Three spools leave the rear of a forklift valve, each through a gland that keeps the spool's O-ring in and carries a wiper. That makes 9,000 glands a year. Heights are from the housing's rear face.

- Spool: 15.98 mm, sliding 6 mm each way. The gland must not touch it.
- Housing: a counterbore of 28 mm, 2.2 mm deep. Under it lies the O-ring in a 19.3 mm bore, at tank pressure, taken as 10 bar at most.
- A 2 mm plate with a 25.6 mm hole is screwed onto the face and holds the gland down.
- Wiper: metal-cased, 16 × 22 × 4 mm, pressed in from outside.
- On one spool a rubber cup with a 24.2 mm bore is pushed over the gland, above the plate.
- Dust outside, oil inside, 0 to 80 °C.

A round part wanted 9,000 times a year suits bar turning, and nothing here needs a strong steel. The O-ring pushes with only 1 MPa × 92 mm² = 92 N. I choose free-cutting 11SMnPb30, blackened.

The flange is 27.8 mm wide and 2.2 mm thick, so it fills the counterbore flush with the face. The plate then holds it by a lip 1.1 mm wide all round.

The hole for the spool is 16.25 mm, a gap of 0.135 mm all round. In its counterbore the gland can shift by 0.1 mm, so it still stays clear of the spool.

The 25 mm boss passes through the plate and stands 6 mm off the face. Its outer 4 mm are bored to 22 mm for the wiper, with a 1.5 mm wall round it. Above the plate 4 mm of boss remain for the rubber cup, and a 0.6 mm chamfer leads the cup on.

The part in build123d (millimetres):

```python
"""Gland."""

from math import radians, tan
from build123d import *

SUNK = 0.2  # the flange, like its counterbore, is this much deeper than the plate is thick
GLAND_D = 28
GLAND_BOSS = 25
GLAND_H = 6
SHEET = 2
GLAND_SEAT = SHEET + SUNK
WAYS = {"+X": (1, 0, 0), "-X": (-1, 0, 0), "+Y": (0, 1, 0), "-Y": (0, -1, 0), "+Z": (0, 0, 1), "-Z": (0, 0, -1)}
POINT = tan(radians(20))
GLAND_OUT = [(GLAND_D / 2 - 0.1, -GLAND_SEAT), (GLAND_D / 2 - 0.1, 0), (GLAND_BOSS / 2, 0), (GLAND_BOSS / 2, GLAND_H - 0.6),
             (GLAND_BOSS / 2 - 0.6, GLAND_H)]
GLAND_BORE = [("bore", 22, 4), ("drill", 16.25, GLAND_H + SHEET + 1)]


def turned(outline, grooves=()):
    """A solid of revolution about Z, closed to the axis at both ends of its outline."""
    with BuildPart() as piece:
        with BuildSketch(Plane.XZ):
            Polygon(*dict.fromkeys([(0, outline[0][1]), *outline, (0, outline[-1][1])]), align=None)
            for start, end, root in grooves:
                with Locations((root / 2, start)):
                    Rectangle(root, end - start, align=Align.MIN, mode=Mode.SUBTRACT)
        revolve(axis=Axis.Z)
    return piece.part


def on(face, at, out=0):
    """A place on a face, with z pointing out of it and, on upright faces, y up."""
    across = {"+X": "+Y", "-X": "-Y", "+Y": "-X"}.get(face, "+X")
    return Plane(at, WAYS[across], WAYS[face]).offset(out).location


def hole(steps):
    outline, depth = [], 0
    for (how, d, end, *more), (_, below, *_) in zip(steps, [*steps[1:], ("", 0)]):
        outline += [(d / 2, -depth), (d / 2, -end)]
        depth = end + (d - below) / 2 * (1 / tan(radians(more[0] / 2)) if how == "lead" else POINT * (how == "drill"))
    return turned([*outline, (0, -depth)][::-1])


def drill(holes):
    """Cuts stepped holes into the piece that is being built."""
    add([on(face, at) * hole(steps) for face, at, steps in holes], mode=Mode.SUBTRACT)


outline = GLAND_OUT
steps = GLAND_BORE
holes = ()
face = "+Z"

with BuildPart() as piece:
    add(turned(outline))
    drill([(face, (0, 0, outline[-(face == "+Z")][1]), steps), *holes])

result = piece.part
```
